The back and sides of a toy robot's head, which sits on a neck and is turned by a child's hand. Datum: the middle of the head's underside.

1. The neck offers a flat land 7 mm across with a central peg, 4 mm across and 0.7 mm high. The peg's tip has a moulding scar that must not touch.
2. A magnet 8 × 5 mm goes on the neck's axis, as near the underside as is safe. The toy hangs from it: 0.73 N. A like magnet lies 1.5 mm under the neck's land with its north pole up, so this one's south pole faces down.
3. A flat face plate closes the front and follows this part's outline. Behind it stand a lip 1 mm deep, which goes inside this part's wall, six posts that reach to mid-thickness and meet this part's posts, and one post that traps the magnet. The magnet must stay shut in even if the outer seam opens.
4. With the head turned a quarter, raised arms pass 16.5 mm to each side of the axis. The head may rise 47 mm.
5. The head must not fit a cylinder 31.7 mm in bore and 57.1 mm deep. A thumb may press the back with 100 N.
6. The tool may have one side-moving core.
7. Quantity: 30,000 a year.

I make the head a slab, 64.4 mm wide, 34 mm high and 19.5 mm thick with its plate. It is too long for the cylinder, and thin enough for the arms to pass at a quarter turn.

The part is an injection-moulded ABS tub with 1.4 mm walls, opening to the front. The seam then stays near the face and does not cut the neck socket, which lies at mid-thickness. A side pin forms that socket, 1.3 mm deep, leaving 0.6 mm over the peg for the scar.

Behind 0.9 mm of plastic, the magnet slides down a slot from the front and stops on a rib that centres it on the axis. The slot's walls rise to the seam and are welded to the plate as a second closure.

Six hollow posts share a thumb's press between back and plate. The sides have 0.5° of draft, which slopes the underside too; the head leans back by that half degree and lies flat on the neck.

CAD program (CadQuery, mm):

```python
"""Head tub. The back of the head. The neck magnet slides down a chamber behind the socket in the underside, and the weld runs all round both.

x runs across, y up, and z from the back, which lies on z = 0, to the face. The middle of the underside is at (0, 0.07, 9.75).
"""

import math
import cadquery as cq

WALL = 1.4  # round a tub
FACE_WALL = 1.4  # the flat back, and the face plate
RIB = 0.95  # a post's wall at its root: two thirds of the face that it stands on, against sink marks
POST_BORE = 2  # hollow posts keep the flat sides under 30 MPa of tension when a thumb presses with 100 N
DRAFT = 0.5  # the head's walls, its posts and the magnet's chamber
EDGE_R = 1.2  # round the flat sides
INSIDE_R = 0.6  # where walls meet inside
ROOT_R = 0.3  # at posts
MAGNET_D = 8
NECK_MAGNET_T = 5  # the toy hangs on this pair when it is carried by its head
MAGNET_PLAY = 0.2
SKIN = 0.9  # the plastic between the socket and the magnet
POCKET_D = MAGNET_D + MAGNET_PLAY
SLOT_PLAY = 0.4  # at the mouth of a magnet's slot; the draft leaves about half of it at the magnet
SLOT_R = 0.4  # in its corners
CHAMBER_WALL = 0.8  # round that slot, at the seam
PEG_D, PEG_H = 4, 0.7
PEG_R = 0.2  # round its tip, and the lead-in of a socket
PEG_DRAFT = 5
SOCKET_D = PEG_D + 0.3
NECK_SOCKET_H = PEG_H + 0.6  # clears the scar of the chest's gate, which lies on the neck's peg
TRAP = 0.25  # a square rebate outside the land takes the flash, and leaves a hairline round the block's side
STEP_DRAFT = 2
RIDGE_H = 0.3  # energy directors melt flat in the weld; they are drawn as moulded, sunk in the face that they meet
RIDGE_W = 0.5  # in the middle of the land
RIDGE_TIP = 0.1


def lean(height, draft=DRAFT):
    """How far a drafted wall leans over that height."""
    return height * math.tan(math.radians(draft))


def bridge(a, b, radius):
    """The circle of that radius which holds circles a and b and touches both."""
    (x0, y0, r0), (x1, y1, r1) = a, b
    span, u, v = math.hypot(x1 - x0, y1 - y0), radius - r0, radius - r1
    way = math.atan2(y1 - y0, x1 - x0) + math.acos((span**2 + u**2 - v**2) / (2 * span * u))
    return x0 + u * math.cos(way), y0 + u * math.sin(way), radius


BLOCK_T = 19.5
TUB_SEAM = BLOCK_T - FACE_WALL
TUB_PARTING = TUB_SEAM - TRAP
POST_H = BLOCK_T / 2 - FACE_WALL  # tub and cover each carry half of a post, which keeps the cores short and the roots thin
JAW = (20, 9, 9)
TEMPLE = (21, 20.6, 11.2)
BROW = (10.2, 31, 3)
CROWN = bridge(TEMPLE, BROW, 60)
DIP = (0, 40, -10)
HEAD_SIDE = [JAW, TEMPLE, CROWN, BROW]
HEAD = [*HEAD_SIDE, DIP, *[(-x, y, r) for x, y, r in reversed(HEAD_SIDE)]]
HEAD_POSTS = [(side * x, y) for x, y in ((6.5, 19), (14, 10.5), (19.5, 20.5)) for side in (-1, 1)]
HEAD_SLOT = BLOCK_T / 2 - FACE_WALL  # from the seam down to the magnet's axis
HEAD_SKIN = NECK_SOCKET_H + SKIN  # from the underside to the magnet's slot
HEAD_SEAT = cq.Location((0, lean(TUB_PARTING - BLOCK_T / 2), BLOCK_T / 2), (1, 0, 0), DRAFT - 90)


def outline(circles, inset=0, z=0):
    """The wire of tangents and arcs round the circles, set in by inset, at height z."""
    runs = []
    for (x0, y0, r0), (x1, y1, r1) in zip(circles, circles[1:] + circles[:1]):
        slant = round((r0 - r1) / math.hypot(x1 - x0, y1 - y0), 12)
        way = math.atan2(y1 - y0, x1 - x0) - math.acos(slant)
        u, v = math.cos(way), math.sin(way)
        start = (x0 + u * (r0 - inset), y0 + v * (r0 - inset))
        end = (x1 + u * (r1 - inset), y1 + v * (r1 - inset))
        runs.append((start, end, abs(slant) < 1))
    wire = cq.Workplane("XY", origin=(0, 0, z)).moveTo(*runs[0][0])
    for (_, end, straight), following in zip(runs, runs[1:] + runs[:1]):
        if straight:
            wire = wire.lineTo(*end)
        wire = wire.tangentArcPoint(following[0], relative=False)
    return wire.close()


def bead(circles, inset, z, width, height, tip):
    """A ridge on the plane at z that runs round the circles, width at its foot and tip at its top."""

    def side(way):
        foot = outline(circles, inset + way * width / 2, z).val()
        top = outline(circles, inset + way * tip / 2, z + height).val()
        return cq.Workplane(obj=cq.Solid.makeLoft([foot, top], True))

    return side(-1).cut(side(1))


def director(circles, wall, z):
    """The energy director in the middle of the weld land on a wall's top."""
    return bead(circles, (TRAP + wall) / 2, z, RIDGE_W, RIDGE_H, RIDGE_TIP)


def post(bore, tall, thick=RIB):
    """A hollow post that stands on z = 0, with a rounded root. Its pointed top is its energy director, and the bore's lead-in."""
    inner, outer = bore / 2, bore / 2 + thick
    mouth, rim = inner + lean(tall), outer - lean(tall)
    point = [((mouth + rim + side * RIDGE_TIP) / 2, tall + RIDGE_H) for side in (1, -1)]
    root = [(inner, 0), (inner - 2 * ROOT_R, 0), (inner - 2 * ROOT_R, -ROOT_R), (outer + 2 * ROOT_R, -ROOT_R), (outer + 2 * ROOT_R, 0), (outer, 0)]
    return (
        cq.Workplane("XZ")
        .polyline([*root, (rim, tall), *point, (mouth, tall)])
        .close()
        .revolve(360, (0, 0, 0), (0, 1, 0))
        .edges("%CIRCLE")
        .filter(lambda e: abs(e.Center().z) < 1e-3 and inner - ROOT_R < e.radius() < outer + ROOT_R)
        .fillet(ROOT_R)
    )


def socket(deep):
    """The room of a socket, sunk upward from a face at z = 0, with its lead-in."""
    mouth, floor = SOCKET_D / 2, SOCKET_D / 2 - lean(deep - PEG_R, PEG_DRAFT)
    return (
        cq.Workplane("XZ")
        .polyline([(0, -PEG_R), (mouth + 2 * PEG_R, -PEG_R), (mouth, PEG_R), (floor, deep), (0, deep)])
        .close()
        .revolve(360, (0, 0, 0), (0, 1, 0))
        .faces(">Z")
        .edges()
        .fillet(PEG_R)
    )


def slot(near, far):
    """The circles in the corners of a slot that starts at x = near and whose magnet reaches to x = far."""
    left, right = near + SLOT_R, far + SLOT_PLAY - SLOT_R
    y = (MAGNET_D + SLOT_PLAY) / 2 - SLOT_R
    return [(right, -y, SLOT_R), (right, y, SLOT_R), (left, y, SLOT_R), (left, -y, SLOT_R)]


def chamber(far, deep, thick=CHAMBER_WALL):
    """The block round a magnet's slot, from the seam at z = 0 down; it runs on outside the joint face at x = 0."""
    return outline(slot(-far, far), -thick - lean(deep), -deep).extrude(deep, taper=DRAFT)


def pocket(near, far, deep, seat, thick=CHAMBER_WALL):
    """The room of a magnet's slot, from the seam at z = 0 down, less the stop rib that ends at seat under the seam."""
    rib = (
        cq.Workplane("XY", origin=(0, 0, -deep))
        .rect(2 * (far + SLOT_PLAY) + thick, thick + 2 * lean(deep - seat))
        .extrude(deep - seat, taper=DRAFT)
    )
    return outline(slot(near, far)).extrude(-deep, taper=DRAFT).cut(rib)


def chamber_director(far, start):
    """The energy director on a chamber's three walls, and the slot's lead-in; at x = start it runs into the director of the rim."""
    inside = cq.Workplane("YZ", origin=(start, 0, 0)).rect(4 * far, 4 * far).extrude(2 * far)
    return bead(slot(-far, far), -CHAMBER_WALL / 2, 0, CHAMBER_WALL, RIDGE_H, RIDGE_TIP).intersect(inside)


def tub(circles, posts, walls):
    """An open tub. Its cover is welded to the top of its wall, to its posts and to the walls inside."""
    body = outline(circles, z=TUB_PARTING).extrude(-TUB_PARTING, taper=DRAFT).faces("<Z").edges().fillet(EDGE_R)
    body = body.union(outline(circles, TRAP, TUB_PARTING).extrude(TRAP, taper=STEP_DRAFT))
    room = (
        outline(circles, WALL, TUB_SEAM)
        .extrude(-(TUB_SEAM - FACE_WALL), taper=DRAFT)
        .faces("<Z")
        .edges()
        .fillet(INSIDE_R)
        .cut(walls)
    )
    body = body.cut(room).union(director(circles, WALL, TUB_SEAM))
    stud = post(POST_BORE, POST_H)
    for x, y in posts:
        body = body.union(stud.translate((x, y, FACE_WALL)))
    return body


far, seam = HEAD_SKIN + NECK_MAGNET_T, cq.Location((0, 0, TUB_SEAM), (0, 0, 1), 90)

result = (
    tub(HEAD, HEAD_POSTS, walls=cq.Workplane(obj=chamber(far, TUB_SEAM).val().moved(seam)))
    .cut(cq.Workplane(obj=pocket(HEAD_SKIN, far, TUB_SEAM - FACE_WALL, HEAD_SLOT + POCKET_D / 2).val().moved(seam)))
    .union(cq.Workplane(obj=chamber_director(far, (TRAP + WALL) / 2).val().moved(seam)))
    .cut(cq.Workplane(obj=socket(NECK_SOCKET_H).val().moved(HEAD_SEAT)))
)
```
